Each jaw of a pneumatic gripper swings 90 degrees about a pin like this, which stands still in the housing. Positions are from the jaw's mid-plane.
- Housing: 6 H7 bores in two aluminium walls, from 7.25 to 20.2 mm on either side. The pin may not stand out.
- Jaw: 14.44 mm wide, with a ground 6.00 mm bore. Its play on the pin is to be about 0.01 mm.
- Load: up to 2.3 kN across the pin.
- An M4 set screw comes in from the side, 15.1 mm to the rear, and must hold the pin lengthwise.
- Fitters draw the pin out to the front, where only its end face can be reached.
- The jaw's bore is greased at assembly and has no grease hole.
- 3,000 a year.

The jaw rubs on the pin under load, so the pin is 16MnCr5, case-hardened and ground centreless to 5.99 mm. It is sorted by size and paired with a jaw's bore to hold the 0.01 mm of play. Only the ends and grooves need turning, on bright bar.

At 2.3 kN, shared by two shear planes of 28.2 mm², the pin sees 41 MPa in shear. Bending loads it far more. The pin has play in the walls, so it bows and bears near their inner edges. Taken 2 mm in, and with the jaw's load spread evenly, each half of 1.15 kN has a lever of 5.6 mm. That is 6.5 N m, or 400 MPa in the 5.5 mm groove at the middle. The core of the hardened steel yields at about 600 MPa, so the pin stays straight.

It is 40 mm long and lies 0.2 mm below each outer face. A groove 5.4 mm in diameter and 3.8 mm wide, centred 15.1 mm to the rear, takes the set screw's chamfered tip. A second groove, 5.5 mm in diameter and 3 mm wide, keeps grease in the middle of the jaw's bore.

The front end has an M3 thread, 6 mm deep, to pull the pin by. The rear end tapers over 0.8 mm, so that it finds the second wall's bore.

CAD program (build123d, mm):

```python
"""Pivot pin, standing on its rear end: z = 0 lies 20 mm behind the jaw's mid-plane, and z runs to the front."""

from collections import namedtuple
from math import radians, tan
from build123d import *

Tap = namedtuple("Tap", "d pitch thread drill")
DRILL_POINT = 140
EDGE = 0.3  # broken edges and lead-ins
MOUTH = 0.15  # chamfer at tapped holes
PIVOT_D = 6
COVER_SCREW_Y = 15.1
PIVOT_L = 40
PIVOT_PIN_D = PIVOT_D - 0.01  # 6 g6: it stands still in the housing's H7 bores
PIVOT_LEAD = 0.8
GREASE_GROOVE_D, GREASE_GROOVE_W = 5.5, 3  # holds grease in the middle of the jaw's bore
PULLER_TAP = Tap(3, 0.5, 6, 7.5)
LOCK_GROOVE_D, LOCK_GROOVE_W = 5.4, 3.8
LOCK_GROOVE_Z = PIVOT_L / 2 - COVER_SCREW_Y - LOCK_GROOVE_W / 2


def core(tap):
    return tap.d - tap.pitch


def point_length(d):
    return d / 2 / tan(radians(DRILL_POINT / 2))


def tapped(tap):
    return [(tap.d, tap.thread), (core(tap), tap.drill)]


class SteppedHole(BasePartObject):
    """A hole of (diameter, depth) steps below each location, with a chamfered mouth, ending flat or in the drill's point."""

    def __init__(self, steps, mouth=0.0, point=True):
        r = steps[0][0] / 2
        outline, top = [(0, 0), (r + mouth, 0)], mouth
        for d, depth in steps:
            outline += [(d / 2, -top), (d / 2, -depth)]
            top = depth
        outline.append((0, -top - point * point_length(steps[-1][0])))
        section = Face(Wire.make_polygon([(x, 0, z) for x, z in dict.fromkeys(outline)]))
        super().__init__(Solid.revolve(section, 360, Axis.Z), mode=Mode.SUBTRACT)


def section(outline):
    """The half section of a round piece, from (diameter, z) corners."""
    with BuildSketch(Plane.XZ) as half:
        Polygon(*[(d / 2, z) for d, z in outline], align=None)
    return half.sketch


d, groove_top = PIVOT_PIN_D, LOCK_GROOVE_Z + LOCK_GROOVE_W
low, high = (PIVOT_L - GREASE_GROOVE_W) / 2, (PIVOT_L + GREASE_GROOVE_W) / 2
with BuildPart() as pin:
    revolve(section([
        (0, 0), (d - 2 * EDGE, 0), (d, PIVOT_LEAD), (d, LOCK_GROOVE_Z), (LOCK_GROOVE_D, LOCK_GROOVE_Z), (LOCK_GROOVE_D, groove_top),
        (d, groove_top), (d, low), (GREASE_GROOVE_D, low), (GREASE_GROOVE_D, high), (d, high),
        (d, PIVOT_L - EDGE), (d - 2 * EDGE, PIVOT_L), (0, PIVOT_L)]), Axis.Z)
    with Locations((0, 0, PIVOT_L)):
        SteppedHole(tapped(PULLER_TAP), MOUTH)

result = pin.part
```
